Three posts hold the two frame plates of a miniature racing drone exactly 20 mm apart, and one of them also carries a plastic tail holder that grips its outside. Measured along the post from its lower end, a 2.5 mm plate bears at 0 and a 2 mm plate at 20 mm, each held by an M2 × 6 button-head screw on the post's axis. An upside-down crash can put 100 N along a single post, the plates are taken off often for repairs, and 15,000 posts are needed a year.

The threads will be used again and again, so I choose aluminium 6061 over plastic. A round post turns from bar in one cycle, and 15,000 a year suits a lathe.

At 4.5 mm diameter there is 1.25 mm of wall round each M2 thread. The tapped section is 12.8 mm², so 100 N gives 8 MPa. The weight is only about 0.75 g.

The screws enter 3.5 mm through the lower plate and 4 mm through the upper one. Threads 5.5 mm deep let both clamp before they run out. The holes are drilled to 7 mm to leave room for the tap's lead, with 6 mm of solid metal between them. A rolled diamond knurl lets fingers hold the post while a screw is tightened. Both ends have 0.2 mm chamfers.

CAD program (CadQuery, mm):

```python
"""Post. Tapped M2 at both ends. The diamond knurl that the lathe rolls on is drawn plain."""

import cadquery as cq

M2 = 2
M2_PITCH = 0.4
POST_D, POST_H, POST_THREAD, POST_DRILLED = 4.5, 20, 5.5, 7

part = cq.Workplane("XY").circle(POST_D / 2).extrude(POST_H).faces("|Z").edges().chamfer(0.2)
for end in (">Z", "<Z"):
    part = part.faces(end).workplane().hole(M2, POST_THREAD)
    part = part.faces(end).workplane().hole(M2 - M2_PITCH, POST_DRILLED)

result = part
```
